- One of two equal pieces, back to back on a common pin, that connect a lock's cam to whichever plug holds the key. They slide together but turn separately.
- Datum: the cam's middle, on the plugs' axis.
- Cam web: 2.4 mm thick, with an opening of 6.6 mm diameter and a cross slot 3.2 × 10.8 mm.
- Plugs: they end 1.5 mm either side of the middle. Each has a 6.6 mm recess and a 3.2 mm cross slot, 4.3 mm deep.
- The key's nose pushes the near piece's outer face to 3.2 mm from the middle, pressing 2.2 to 2.7 mm off the axis. The other piece must then be clear of the web.
- Without a key, one piece at least must stay in the web.
- Pin: 2 mm shank, ends 2.8 mm across and up to 0.5 mm thick, which mustn't stand out.
- 2.5 N m; 400,000 a year.

At 2.5 N m each wing carries about 325 N on a few square millimetres, so the piece is steel. Pressing and sintering gives the outline, boss, pocket and hole at once.

A 6.4 mm hub carries two wings, 3 mm wide and 10.6 mm over the tips, with 0.1 mm of play in the slots. At 3.8 mm long, the driving piece reaches 1.7 mm into its plug and 1.8 mm into the cam's web.

A boss, 5 mm across and 0.55 mm high, bears on the other piece. It keeps the wings 1.1 mm apart: enough for the far piece to clear the web by 0.5 mm, and less than the web's thickness, so both can never be out of it.

The wings' inner edges have a 0.4 mm chamfer to find the cam's opening despite backlash. A drafted pocket, 3.3 mm across and 0.8 mm deep, sinks the pin's end and leaves hub face for the key's nose.

The part in FreeCAD (millimetres):

```python
"""Coupling half. Its lead-in finds the cam's opening despite the backlash; its boss bears on the other half, so that one turns while the other stands.

The origin is the middle of the wings' length, on the axis, not the cam's middle; +Z points into the piece's own plug.
With the outer face pushed to 3.2 mm from the cam's middle, the origin lies 1.3 mm from it."""

import math

import FreeCAD as App
import Part
from FreeCAD import Vector

PLAY = 0.1
HUB_D, WING_W, WING_SPAN, WING_ROUND, WING_LEAD, HALF_L = 6.4, 3, 10.6, 0.5, 0.4, 3.8
BOSS_D, BOSS_H, POCKET_D, POCKET_H, POCKET_DRAFT = 5, 0.55, 3.3, 0.8, 10
SPINDLE_D = 2

wings = Part.makeBox(WING_W, WING_SPAN, HALF_L, Vector(-WING_W / 2, -WING_SPAN / 2, -HALF_L / 2))
wings = wings.makeFillet(WING_ROUND, [e for e in wings.Edges if e.BoundBox.ZLength > HALF_L / 2])
boss = Part.makeCylinder(BOSS_D / 2, HALF_L / 2 + BOSS_H, Vector(0, 0, -HALF_L / 2 - BOSS_H))

hub = Part.makeCylinder(HUB_D / 2, HALF_L, Vector(0, 0, -HALF_L / 2))
hub.rotate(Vector(0, 0, 0), Vector(0, 0, 1), 90)  # puts the cylinder's seam inside a wing

body = hub.fuse(wings).removeSplitter()
bottom = min(body.Faces, key=lambda f: f.CenterOfMass.z)
body = body.makeChamfer(WING_LEAD, bottom.Edges).fuse(boss)

# pocket for the pin's head or tail
pocket = Part.makeCone(
    POCKET_D / 2 - POCKET_H * math.tan(math.radians(POCKET_DRAFT)),
    POCKET_D / 2,
    POCKET_H,
    Vector(0, 0, HALF_L / 2 - POCKET_H),
)
bore = Part.makeCylinder((SPINDLE_D + PLAY) / 2, 2 * HALF_L, Vector(0, 0, -HALF_L))

result = body.cut(pocket).cut(bore)
Part.show(result)
```
